The rod carries a cylinder's thrust from its piston to the customer's machine. Datum: the end face of the aluminium carrier that it is clamped to, with positive sizes outward.
- Carrier: end face 18 mm across, with a centring recess 12.5 mm wide and 3.5 mm deep. An M10 screw comes through it, ends at +19 mm and pulls 15 kN.
- Nut shoulder at +262.1 mm, then M16x1.5, 32 mm long. A 17 mm spanner must hold the rod within 8 mm of the shoulder.
- The outer end is pushed through a bearing and a rod seal whose free sealing lip is 19.2 mm, then past the seal's wiper, 18.6 mm when free.
- 3,740 N push, 3,364 N pull, and 98 N across the tip, 267 mm beyond the middle of the bearing.
- 1 m/s, damp air, -20 to +80 °C.
- Our lathe turns 300 mm at most.
- 20,000 a year.

The M16 thread needs a shoulder behind it, so I choose 20 mm. The side load gives 98 x 267 = 26 N m at the bearing, at most 36 MPa where the rod is tapped.

Seals run on this surface in damp air. Stainless 420 can be hardened and has no plating to chip. The rod is sawn from bar, turned at both ends, milled for the flats, hardened and tempered, ground and polished.

The inner end has a pilot 3 mm long, 0.03 mm under the recess, and an M10 thread that runs 24 mm past the clamp face, so the screw can't bottom. With the pilot the rod is 297.1 mm long and fits the lathe.

The spanner flats would leave sharp edges for the seal. I put them on a neck of 18.8 mm, which passes inside the free 19.2 mm lip, and a 1.8 mm cone behind it spreads the lip to full size. The wiper is 18.6 mm when free, so the edges of the flats still rub it by 0.1 mm a side as the rod is pushed through, and they must be deburred. A relief of 14 mm at the shoulder lets the nut run right up.

CAD program (FreeCAD, mm):

```python
"""Piston rod. From the inner end at z = 0: pilot, running length tapped for the piston screw, neck with the flats, thread.

The clamp face, from which the brief measures, is at z = 3.
"""

from math import radians, tan
import FreeCAD as App
import Part
from FreeCAD import Vector

STROKE = 200
BODY_L = 121 + STROKE
SHOULDER_AT = 157.1 + STROKE  # rear face to the retracted rod's shoulder
CUSHION_SEAT_L = 7
SMALL_LEAD = 0.3
ROD_D = 20
ROD_FIT = 0.05  # f8
ROD_THREAD = 16  # M16 x 1.5 of ISO 15552
ROD_THREAD_L = 32
ROD_RELIEF = (14, 2.5)  # lets the nut run up to the shoulder
ROD_FLATS = 17  # for a spanner
ROD_FLATS_L = 6
ROD_NECK = (18.8, 6.3)  # carries the flats, and passes inside the free sealing lip of the rod seal
ROD_LEAD_L = 1.8  # cone behind the flats that spreads the lips
ROD_CHAMFER = 1.2
PILOT_D = 12.5  # centres the rod in the front sleeve carrier
PILOT_L = 3
PILOT_FIT = 0.03
ROD_TAPPED = 27  # from the inner end
ROD_DRILLED = 30
M10_CORE = 8.5
WEB_T = 10
SCREW_D = 10
SCREW_BORE_D = 10.2  # clears the screw's thread inside the pilot
CUSHION_L = 22
SLEEVE_PLAY = 0.5  # endwise, so that the screw clamps metal only
SLEEVE_LEAD = (1.2, 3)  # across and along
CUSHION_LIP_AT = 5  # height of the sealing edge
BUFFER_T = 2
PISTON_AT = (BODY_L - STROKE) / 2
WEB_REAR = PISTON_AT - WEB_T / 2
WEB_FRONT = PISTON_AT + WEB_T / 2
HUB_END = WEB_REAR - BUFFER_T
CUSHION_FLOOR = HUB_END - CUSHION_SEAT_L
SLEEVE_L = WEB_REAR - CUSHION_FLOOR - CUSHION_LIP_AT + CUSHION_L + SLEEVE_LEAD[1]
SLEEVE_SEAT_L = SLEEVE_L + SLEEVE_PLAY
ROD_AT = WEB_FRONT + SLEEVE_SEAT_L - PILOT_L
ROD_SHOULDER = SHOULDER_AT - ROD_AT
ROD_L = ROD_SHOULDER + ROD_THREAD_L


def slope(angle):
    return tan(radians(angle))


def point_length(d):
    """Length of a 118 degree drill's point."""
    return d / 2 * slope(31)


def half_section(points):
    """A section to revolve about Z, through (radius, z) points."""
    corners = [Vector(r, 0, z) for r, z in points]
    return Part.Face(Part.makePolygon(corners + corners[:1]))


pilot, rod, neck, thread = (PILOT_D - PILOT_FIT) / 2, (ROD_D - ROD_FIT) / 2, ROD_NECK[0] / 2, ROD_THREAD / 2
neck_from, thread_from, c = ROD_SHOULDER - ROD_NECK[1], ROD_SHOULDER + ROD_RELIEF[1], SMALL_LEAD
part = half_section([(0, 0), (pilot - c, 0), (pilot, c), (pilot, PILOT_L), (rod - c, PILOT_L), (rod, PILOT_L + c),
                     (rod, neck_from - ROD_LEAD_L), (neck, neck_from), (neck, ROD_SHOULDER - c), (neck - c, ROD_SHOULDER), (ROD_RELIEF[0] / 2, ROD_SHOULDER),
                     (ROD_RELIEF[0] / 2, thread_from), (thread, thread_from), (thread, ROD_L - ROD_CHAMFER), (thread - ROD_CHAMFER, ROD_L), (0, ROD_L)])
part = part.revolve(Vector(0, 0, 0), Vector(0, 0, 1), 360)
steps = [(SCREW_BORE_D, 0, PILOT_L), (SCREW_D, PILOT_L, ROD_TAPPED), (M10_CORE, ROD_TAPPED, ROD_DRILLED)]
bore = half_section([(0, 0), *[(d / 2, z) for d, *span in steps for z in span], (0, ROD_DRILLED + point_length(M10_CORE))])
part = part.cut(bore.revolve(Vector(0, 0, 0), Vector(0, 0, 1), 360))
for way in (1, -1):
    x = way * (ROD_FLATS + ROD_D) / 2
    part = part.cut(Part.makeBox(ROD_D, ROD_D, ROD_FLATS_L, Vector(x - ROD_D / 2, -ROD_D / 2, ROD_SHOULDER - ROD_FLATS_L)))

result = part
Part.show(result)
```
